A toothed belt drives the input of a strain-wave reducer in a robot's wrist, and this short shaft joins the belt pulley to the reducer. The reducer's input hub has a flat end of 54 mm diameter, a 36 mm bore and six M4 tapped holes on a 45 mm circle. From that end face the pulley's back must stand at 11 mm, in line with its partner. The pulley is 21 mm long, has a 12 mm bore with a 4 mm keyway, and its flange is 42 mm across. At the peak it passes 5.5 N m and the belt pulls sideways with 450 N. Speed is 3,200 rpm in a dry, covered space. Quantity: 150 a year.

I turn it in one piece from C45, so that pilot and pulley seat run true to each other. A 35.96 mm pilot, 3 mm long, centres it in the hub. A 54 mm flange, 6 mm thick, takes six M4 screws.

Their heads end 10 mm from the hub's face. An 18 mm boss carries the pulley's back at 11 mm, so the pulley clears them.

The belt acts about 11 mm beyond the boss. On the 12 mm seat that gives 450 × 11 / 170 = 29 MPa, and perhaps 45 MPa where the keyseat begins, which C45 bears untreated. An 18 mm key sees about 43 MPa at the peak.

The seat is 20.5 mm long, half a millimetre shorter than the pulley. A washer under an M4 screw in the end therefore clamps the pulley and not the shaft.

The model, in FreeCAD:

```python
"""A5 stub."""

import math

import FreeCAD as App
import Part
from FreeCAD import Vector

PITCH = {4: 0.7}
CLEAR = {4: 4.5}
KEY = {4: (4, 2.5)}  # DIN 6885 by width: height, depth in the shaft
LEAD_IN = 0.5
FIT = 0.04
X, Z = Vector(1, 0, 0), Vector(0, 0, 1)


def polar(radius, angle):
    return radius * math.cos(math.radians(angle)), radius * math.sin(math.radians(angle))


def ring(pcd, count, start=0):
    return [polar(pcd / 2, start + 360 * k / count) for k in range(count)]


WAVE_IN_D = 54
WAVE_BORE = 36
WAVE_IN_BOLTS = ring(45, 6)
SPINDLE_D = 12
PULLEY_L = 21
A5_STUB_START = -3
A5_STUB_FLANGE = 6
A5_STUB_BOSS_D = 18
A5_STUB_BOSS = 11
PULLEY_SEAT = PULLEY_L - 0.5
PULLEY_KEY_Z = 10
PULLEY_KEY_L = 18
A5_STUB_END = A5_STUB_BOSS + PULLEY_SEAT


def revolved(outline):
    """Revolves an outline of (diameter, z) about the z axis."""
    points = [Vector(d / 2, 0, z) for d, z in outline]
    return Part.Face(Part.makePolygon(points + points[:1])).revolve(Vector(0, 0, 0), Z, 360)


def contour():
    """The outside of the turned piece as (diameter, z), with a lead-in on each edge."""
    spigot = WAVE_BORE - FIT
    return [
        (0, A5_STUB_START),
        (spigot - 2 * LEAD_IN, A5_STUB_START),
        (spigot, A5_STUB_START + LEAD_IN),
        (spigot, 0),
        (WAVE_IN_D - 2 * LEAD_IN, 0),
        (WAVE_IN_D, LEAD_IN),
        (WAVE_IN_D, A5_STUB_FLANGE - LEAD_IN),
        (WAVE_IN_D - 2 * LEAD_IN, A5_STUB_FLANGE),
        (A5_STUB_BOSS_D, A5_STUB_FLANGE),
        (A5_STUB_BOSS_D, A5_STUB_BOSS - LEAD_IN),
        (A5_STUB_BOSS_D - 2 * LEAD_IN, A5_STUB_BOSS),
        (SPINDLE_D, A5_STUB_BOSS),
        (SPINDLE_D, A5_STUB_END - LEAD_IN),
        (SPINDLE_D - 2 * LEAD_IN, A5_STUB_END),
        (0, A5_STUB_END),
    ]


def keyseat(shaft, width, length, z):
    x, r = shaft / 2 - KEY[width][1], width / 2
    low, high = z - length / 2 + r, z + length / 2 - r
    slot = Part.Wire([
        Part.LineSegment(Vector(x, r, low), Vector(x, r, high)).toShape(),
        Part.Arc(Vector(x, r, high), Vector(x, 0, high + r), Vector(x, -r, high)).toShape(),
        Part.LineSegment(Vector(x, -r, high), Vector(x, -r, low)).toShape(),
        Part.Arc(Vector(x, -r, low), Vector(x, 0, low - r), Vector(x, r, low)).toShape(),
    ])
    return Part.Face(slot).extrude(X * width)


def end_hole(shaft, d, depth, z):
    """For the screw that clamps a pulley."""
    drill_d = round(d - PITCH[d] + 0.01, 1)
    drill_depth = depth + 2 * PITCH[d]
    tip = 0.3 * drill_d
    shaft = shaft.cut(Part.makeCylinder(d / 2, depth + 0.5, Vector(0, 0, z - depth)))
    shaft = shaft.cut(Part.makeCylinder(drill_d / 2, drill_depth, Vector(0, 0, z - drill_depth)))
    return shaft.cut(Part.makeCone(0, drill_d / 2, tip, Vector(0, 0, z - drill_depth - tip)))


result = revolved(contour())
result = result.cut(keyseat(SPINDLE_D, 4, PULLEY_KEY_L, A5_STUB_BOSS + PULLEY_KEY_Z))
for x, y in WAVE_IN_BOLTS:
    result = result.cut(Part.makeCylinder(CLEAR[4] / 2, A5_STUB_FLANGE + 1, Vector(x, y, -0.5)))
result = end_hole(result, 4, 10, A5_STUB_END)

Part.show(result)
```
